- Job: guide and seal one piston of a three-valve pocket trumpet, and carry the tubes around it.
- Datum: heights from the valve's bottom face; angles from the bell direction, positive to the player's left.
- Piston: 16.985 mm diameter, 16 mm stroke, sealed only by oil.
- Guide key on the piston at 0°: nose 1.95 mm wide, tip 9.1 mm from the axis, underside moving from height 107 to 91.
- Four soldered tubes, 13 mm outside, 11 mm bore, ending 9.2 mm from the axis: -30° at 39; 150° at 46; -125° at 37 and 57.
- Two 5.95 mm posts at 0°, heights 18.5 and 85, ending 9.5 mm from the axis.
- Screw caps, M20 x 0.5, 4.5 mm deep, seating at heights 3.5 and 111.
- Load: 50 N blows through the top cap.
- Wet breath, 0.2 bar.
- 500 a year.

The caps fix the outside at 20 mm and the length at 107.5 mm. I use heavy 70/30 brass tube with a 17 H6 bore, which gives the piston at least 0.015 mm of play and leaves a 1.5 mm wall.

Silver-soldering the tubes would distort a finished bore, so it is reamed undersize first and honed afterwards. Each port is an 11 mm hole in a 13.25 mm seat, sunk to 9.2 mm from the axis, so the tube locates itself before soldering. The posts get 6 mm seats, 0.5 mm deep.

The key runs in a 2 mm slot, 9.2 mm from the axis, which leaves 0.8 mm of wall outside it, and about 0.5 mm under the top cap's thread. The slot is broached from the top into a ring groove, where the tool runs out. It ends at height 89, 2 mm below the key's lowest place, so the key never acts as the stop.

The part in CadQuery (millimetres):

```python
"""First casing."""

from math import cos, radians, sin
import cadquery as cq

BORE = 11
PORT_SEAT = 13.25
SEAT_FLOOR = 9.2
PITCH, STROKE = 25, 16
VALVE_X = {1: -PITCH, 2: 0, 3: PITCH}
CASING, CASING_BORE, CASING_FOOT, CASING_TOP = 20, 17, 3.5, 111
LOOP_Y, SKEW = (37, 57), 30
INLET_Y, OUTLET_Y, ARCH_Y = 49, 46, {1: 39, 2: 44}  # the arch ahead of valve 1, and of valve 2
LOOP_ANGLE = {1: -125, 2: 90, 3: 73}
PORTS = {1: ((-SKEW, ARCH_Y[1]), (180 - SKEW, OUTLET_Y)),
         2: ((SKEW - 180, ARCH_Y[1]), (-SKEW, ARCH_Y[2])),
         3: ((SKEW - 180, ARCH_Y[2]), (-SKEW, INLET_Y))}
FELT = 2
PISTON_TOP = CASING_TOP - FELT
KEY = 2
KEY_THICK = 2
KEY_Y = PISTON_TOP - KEY_THICK
SLOT_FLOOR, SLOT_END, SLOT_RELIEF = 9.2, KEY_Y - STROKE - FELT, (18.6, 1.5)  # it ends in a groove, a whole felt below the key's lowest place
SPACER, SPACER_Y, SPACER_SEAT = 6, (18.5, 85), 0.5


def on_valve(distance, angle, height):
    """A workplane at a distance from the casing's axis, looking outward."""
    x, y = cos(radians(angle)), sin(radians(angle))
    return cq.Workplane(cq.Plane((x * distance, y * distance, height), (0, 0, 1), (x, y, 0)))


def casing_ports(valve):
    return [*PORTS[valve], *[(LOOP_ANGLE[valve], y) for y in LOOP_Y]]


def spacer_seats(valve):
    return [(angle, y) for angle, other in ((0, valve + 1), (180, valve - 1)) if other in VALVE_X for y in SPACER_Y]


def casing_tube():
    r, bore, (groove, wide) = CASING / 2, CASING_BORE / 2, SLOT_RELIEF
    return (
        cq.Workplane("XZ")
        .polyline([(bore, CASING_FOOT), (r - 0.35, CASING_FOOT), (r, CASING_FOOT + 0.35), (r, CASING_TOP - 0.35), (r - 0.35, CASING_TOP), (bore, CASING_TOP),
                   (bore, SLOT_END + wide), (groove / 2, SLOT_END + wide), (groove / 2, SLOT_END), (bore, SLOT_END)])
        .close()
        .revolve(360, (0, 0, 0), (0, 1, 0))
    )


valve = 1

result = casing_tube()

for angle, height in casing_ports(valve):
    result = result.cut(on_valve(CASING / 4, angle, height).circle(BORE / 2).extrude(CASING / 2))
    result = result.cut(on_valve(SEAT_FLOOR, angle, height).circle(PORT_SEAT / 2).extrude(CASING / 4))

for angle, height in spacer_seats(valve):
    result = result.cut(on_valve(CASING / 2 - SPACER_SEAT, angle, height).circle(SPACER / 2).extrude(CASING / 4))

# guide slot
result = result.cut(
    cq.Workplane("XY", origin=(0, 0, SLOT_END))
    .box(SLOT_FLOOR, KEY, CASING_TOP - SLOT_END, centered=(False, True, False))
)
```
